Design the three-legged lower part of a reactor core. Three coils slide down over its legs, 49.75 mm apart. Their bobbins are 63 mm long, stand on your yoke and have bores of 23 × 26.4 mm. A 2.8 mm spacer lies on each leg, and a separate straight yoke of the same sheet, as wide as your part, closes the top. The bobbins must fit between the two yokes.

Two M4 bolts pass through front to back, 56.25 mm either side of the centre and 15.75 mm above the underside. Each coil has 40 turns and must give 0.9 mH up to 30 A, 50/60 Hz, without saturating the iron. We make 20,000 a year, and sheet scrap matters at that number.

The bobbin bores leave room for legs of 22.5 × 25.5 mm, with play for sliding on. At the 42.4 A peak the flux density is 0.0009 × 42.4 / (40 × 0.000574) = 1.7 T, which suits grain-oriented steel with the grain along the legs.

The stack is built from 0.35 mm sheets, stamped in a progressive die. Two E's lie leg to leg, and their joined windows drop out as the straight yokes. That needs legs half as long as the core is wide and a yoke as high as the window is wide: 61 mm, 122 mm and 27.25 mm. With the spacer there is 63.8 mm between the yokes, so the 63 mm bobbins fit.

Flux crosses the grain in the yoke, but the greater height lowers it to about 1.4 T. The bolt holes are 4.5 mm, which gives the M4 bolts play and leaves 2.5 mm of steel to the sides.

The model, in CadQuery:

```python
"""E stack."""

import cadquery as cq

SIDES = (-1, 1)
CORE_W, STACK = 122, 25.5
LEG_W = 22.5
YOKE_H, LEG_L = (CORE_W - 3 * LEG_W) / 2, CORE_W / 2
LEG_PITCH = LEG_W + YOKE_H
LEG_XS = (-LEG_PITCH, 0, LEG_PITCH)
CORE_Z = 5.25  # the underside's height above the reactor's mounting panel, from which LOW_BOLT_Z counts
BOLT_X = 56.25
LOW_BOLT_Z = 21
BOLT_HOLE = 4.5

core = (
    cq.Workplane("XZ")
    .rect(CORE_W, YOKE_H, centered=(True, False))
    .extrude(STACK / 2, both=True)
    .pushPoints([(x, YOKE_H) for x in LEG_XS])
    .rect(LEG_W, LEG_L, centered=(True, False))
    .extrude(STACK / 2, both=True)
    .pushPoints([(s * BOLT_X, LOW_BOLT_Z - CORE_Z) for s in SIDES])
    .circle(BOLT_HOLE / 2)
    .extrude(STACK / 2, both=True, combine="cut")
)

result = core
```
